Design the rear wall of the oil tank in an injection moulding machine's base. Measure from the machine's centreline and the underside of the 6 mm tank floor.

The wall closes the 708 mm between the side walls and meets the deck 610 mm up. Two 100 x 100 mm rails with 12 mm corner radii pass through whole, centred 170 mm each side, their tops against the deck. They are lowered in from above.

A 60 mm suction nipple passes at the centre, 147 mm up. A 95 mm filter bowl passes 215 mm to the operator's side, 280 mm up. The filter is screwed to a ring 15 mm thick, 160 mm outside and 98 mm inside, which is welded to the wall's outer face. A manifold of about 20 kg hangs outside on a 130 x 220 mm pad, 275 mm to the other side, 360 mm up. Inside, a baffle joins 110 mm to the operator's side.

Neighbours are mild steel. Oil 316 mm deep must not leak. Need: 1,500 a year.

The wall has to seal against mild steel on three edges, so it is S235 plate, laser cut and welded in. It is flat, 708 x 610 mm and 6 mm thick. The oil pushes on it with only 0.5 x 870 x 9.81 x 0.316² x 0.708 = 300 N.

Two notches 102 mm wide and 101 mm deep are open at the top edge, for the rails to drop in whole. A rolled 100 mm tube can be 0.8 mm over size and would jam in a 100 mm notch, so there is 1 mm of play on each side and below. The notches' lower corners have the rails' own 12 mm radius, which leaves no wide gap to fill with weld. They end 509 mm up, well above the oil.

The suction hole is 60.4 mm, which leaves 0.2 mm round the nipple for welding. The filter hole is 98 mm, so the bowl passes with 1.5 mm all round. Its lower edge is 231 mm up, below the oil, so the ring outside must be welded on all round, and the filter's flange seals against it.

Behind the manifold's pad the plate has no holes. The screws end in the pad and cannot open a leak into the tank.

CAD program (OpenSCAD, mm):

```openscad
// Tank rear wall.
// x runs from the machine's centreline toward the operator's side, and y up from the floor under the machine.
// The underside of the tank floor is at y = 170. The face toward the oil is at z = 0.

$fn = 96;

base_half = 360;
base_sill = 170;
base_beam = 680;
base_top = 780;
base_wall = 6;

tank_rail_w = 100;
tank_rail_wall = 6;
tank_rail_y = 170;
rail_play = 1;  // on each side of a rail and below it: a rolled tube can be 0.8 over size

motor_bed_t = 15;
servo_height = 132;
suction_d = 60;  // outside of the suction nipple

return_filter_at = [215, 450];
return_filter_bowl = 95;

servo_z = base_sill + motor_bed_t;
nipple_z = servo_z + servo_height;

eps = 0.01;


module bulkhead() {
    half = base_half - base_wall;
    translate([-half, base_sill])
        square([2 * half, base_top - base_sill]);
}

// Notch for a tank rail, open at the top, with rounded lower corners.
module rail_notch() {
    r = 2 * tank_rail_wall;
    half = tank_rail_w / 2 + rail_play;
    low = base_beam - rail_play;
    hull() {
        for (x = [r - half, half - r])
            translate([x, low + r])
                circle(r);
        translate([-half, low + r])
            square([2 * half, base_top - low - r + eps]);
    }
}

module bore(d, at) {
    translate(at)
        circle(d = d);
}


translate([0, 0, -base_wall])
    linear_extrude(base_wall)
        difference() {
            bulkhead();
            for (y = [-tank_rail_y, tank_rail_y])
                translate([y, 0])
                    rail_notch();
            bore(suction_d + 0.4, [0, nipple_z]);
            bore(return_filter_bowl + 3, return_filter_at);
        }
```
